This cover hides the right-hand bearings of a carriage that runs along a measuring machine's beam. It is touched and seen daily, and gets painted. 150 a year.

Datum: ram axis, level with the beam's underside; x right, y back, z up. It starts beside the tower's flat side at x 82.5. It is held by two M4 screws driven along x into a plate end at x 148 (y 135 and 165, z 154.5). It must hide parts that reach x 158, from y 87 back and from z 30 to 170.

The beam slides past with its front face at y 128 and its top at z 128. A mirror-image cover on the left passes an end cap up to 5.3 mm proud of those faces, so keep at least 6 mm off them. A fixed cover above the beam begins at y 190. No load but hands.

The cover needs closed corners and deep screw wells in one light piece, so it is moulded in ABS with 3 mm walls and painted. At 150 a year the tool is dear per piece; that is the price of having no welded corners.

It runs from x 82.8 to 185 and opens toward the tower, so the mould draws along x. Toward the outer side the front slopes back and the top slopes down, and the walls have 1 degree of draft.

At the rear it steps round the beam, at least 7 mm off its front and top faces, and ends at y 188, 2 mm short of the fixed cover. The step's edge leans 3 degrees, so that the mould halves shut on each other without rubbing.

Two hollow wells reach in to the plate end, with a 3 mm floor under each screw head. Their roots have R1 and the inside corners R1.5. Outside, the edges of the top and the underside have R3, along the front and on round the corner along the outer side: hands touch them, and paint would run thin on sharp ones. That leaves over 3 mm of wall behind them.

CAD program (build123d, mm):

```python
"""Right wing cover."""

import math
from functools import cache
from itertools import product as every
from build123d import *

PX, PY, PZ = Vector(1, 0, 0), Vector(0, 1, 0), Vector(0, 0, 1)
CUT, KEEP = Mode.SUBTRACT, Mode.INTERSECT


def grid(xs, ys, zs):
    """All points with these coordinates; each is one number or several."""
    return [Vector(*p) for p in every(*(v if isinstance(v, (tuple, list)) else (v,) for v in (xs, ys, zs)))]


def frame(origin, z=PZ, x=None):
    return Location(Plane(Vector(origin), x or (PY if abs(z.X) > 0.9 else PX), z))


CLEAR = {3: 3.4, 4: 4.5, 5: 5.5, 6: 6.6, 8: 9, 10: 11}
COUNTERBORE = {3: 6.5, 4: 8, 5: 10, 6: 11, 8: 14.5}
DRAFT, SHUT_OFF = math.tan(math.radians(1)), math.tan(math.radians(3))  # of walls, and of edges along which a mould's halves shut on each other
WELL_ROOT = 1  # radius at the foot of a moulding's screw wells
SHEET = 1.5
WALL_IN, WALL_OUT = 19, 34
WALL = WALL_OUT - WALL_IN
BEAM_H = 128
HOOD_Y = (62, 325)
SHELL = 3
RAM_AHEAD = 128
RAM_HALF = 35
BODY_OUT = RAM_HALF + WALL_OUT
WING_HALF = 148
YOKE_TOP = BEAM_H + WALL_IN
MAST_X = (BODY_OUT, 81)
TOWER_HALF = MAST_X[1] + SHEET
WING_COVER_X, WING_COVER_FRONT, WING_COVER_TOP, WING_COVER_LOW = 185, (3, 20), (272, 250), 25
WING_STEP = 7  # off the beam's faces, so that the mirror-image cover clears the end cap, which stands up to 5.3 proud of them
WING_SCREWS = grid(WING_HALF, (135, 165), YOKE_TOP + WALL / 2)


def outline(corners):
    """A face through corners (u, v) or (u, v, radius)."""
    with BuildSketch() as sketch:
        Polygon(*[c[:2] for c in corners], align=None)
        for u, v, *radius in corners:
            if radius and radius[0]:
                fillet(sketch.vertices().sort_by_distance((u, v, 0))[0], radius[0])
    return sketch.sketch


SKETCH_PLANES = {"X": (Plane.YZ, PX), "Y": (Plane.XZ, PY), "Z": (Plane.XY, PZ)}


def prism(axis, sketch, span, mode=Mode.ADD):
    """Extrudes a sketch along X (drawn in y, z), Y (x, z) or Z (x, y) between two coordinates."""
    plane, way = SKETCH_PLANES[axis]
    extrude(Pos(way * min(span)) * (plane * sketch), abs(span[1] - span[0]), way, mode=mode)


def inset(corners, by):
    """The face of counter-clockwise corners that are moved inward; their radii shrink with them, down to 1."""
    points, moved = [Vector(*c[:2]) for c in corners], []
    for before, p, after, corner in zip(points[-1:] + points[:-1], points, points[1:] + points[:1], corners):
        a, b = (p - before).normalized(), (after - p).normalized()
        q = p + PZ.cross(a + b) * (by / (1 + a.dot(b)))
        moved.append((q.X, q.Y, max(corner[2] - by, 1) if len(corner) > 2 else 0))
    return outline(moved)


def drafted(axis, corners, span, level, wall=0, mode=Mode.ADD, draft=DRAFT):
    """A prism that narrows by the draft toward the span's end; at level it lies wall inside the corners."""
    (plane, way), sense = SKETCH_PLANES[axis], math.copysign(1, span[1] - span[0])
    loft([Pos(way * s) * (plane * inset(corners, wall + draft * sense * (s - level))) for s in span], ruled=True, mode=mode)


def cones(points, way, d, length, mode=Mode.ADD):
    """Bosses or bores that widen by the draft along way."""
    with Locations(*[frame(p, way) for p in points]):
        Cone(d / 2, d / 2 + DRAFT * length, length, align=(Align.CENTER, Align.CENTER, Align.MIN), mode=mode)


def well_bores(points, way, screw):
    with BuildPart() as bores:
        cones(shifted(points, way * SHELL), way, COUNTERBORE[screw], 70)
    return bores.part


def screw_wells(points, way, screw, form):
    """Hollow bosses of a moulding, which stand on these points and open through its form."""
    with BuildPart() as wells:
        cones(points, way, COUNTERBORE[screw] + 4, 70)
        add(form, mode=KEEP)
    add(wells.part)
    fillet(edges(Select.NEW), WELL_ROOT)
    add(well_bores(points, way, screw), mode=CUT)
    drill(points, way, CLEAR[screw], SHELL)


def boss(points, way, d, length, mode=Mode.ADD):
    with Locations(*[frame(p, way) for p in points]):
        Cylinder(d / 2, length, align=(Align.CENTER, Align.CENTER, Align.MIN), mode=mode)


def drill(points, way, d, depth):
    """Holes from these points; threads are drawn at their major diameter."""
    boss(points, way, d, depth, CUT)


def shifted(points, by):
    return [Vector(p) + by for p in points]


def along(pair, z, zs):
    """A size that runs straight from the first of a pair to the second, between the two places in zs; here these lie along x."""
    return pair[0] + (pair[1] - pair[0]) * (z - zs[0]) / (zs[1] - zs[0])


@cache
def wing_form(wall=0):
    """The outside of the right wing cover, or with wall its inside; both run on past its rear edge."""
    inner, outer, low, beyond = TOWER_HALF + 0.3, WING_COVER_X, WING_COVER_LOW, RAM_AHEAD + HOOD_Y[0] + 40
    start, rise = inner - 2 * wall, DRAFT * (outer - inner)
    front, top = (along(pair, start, (inner, outer)) for pair in (WING_COVER_FRONT, WING_COVER_TOP))
    section = [(start, low), (outer, low + rise), (outer, WING_COVER_TOP[1]), (start, top)]
    with BuildPart() as form:
        prism("Z", inset([(start, front), (outer, WING_COVER_FRONT[1], 6), (outer, beyond), (start, beyond)], wall), (low - 5, top + 5))
        prism("Y", inset(section, wall), (-5, beyond + 5), KEEP)
        if wall:
            fillet(form.edges(), wall / 2)
        else:  # the edges that hands touch: round the top and the underside, but not beside the tower or at the rear
            fillet([edge for edge in form.edges() if edge.center().X > start + 1 and edge.center().Y < beyond - 1], 3)
    return form.part


def wing_step():
    """Where the cover steps back before the beam and, on the left, its end cap. This edge leans for the mould"""
    step, beam, far = RAM_AHEAD - WING_STEP, BEAM_H + WING_STEP, 300
    with BuildPart() as room:
        drafted("X", [(step, -50), (far, -50), (far, beam), (step, beam)], (TOWER_HALF, WING_COVER_X), WING_COVER_X, draft=SHUT_OFF)
    return room.part


@cache
def make_right_wing_cover():
    rear, far = RAM_AHEAD + HOOD_Y[0] - 2, 300
    with BuildPart() as cover:
        add(wing_form())
        prism("Z", outline([(TOWER_HALF, rear - DRAFT * (WING_COVER_X - TOWER_HALF)), (WING_COVER_X, rear), (WING_COVER_X, far), (TOWER_HALF, far)]), (0, far), CUT)
        add(wing_step(), mode=CUT)
        add(wing_form(SHELL), mode=CUT)
        screw_wells(WING_SCREWS, PX, 4, wing_form())
    return cover.part


result = make_right_wing_cover()
```
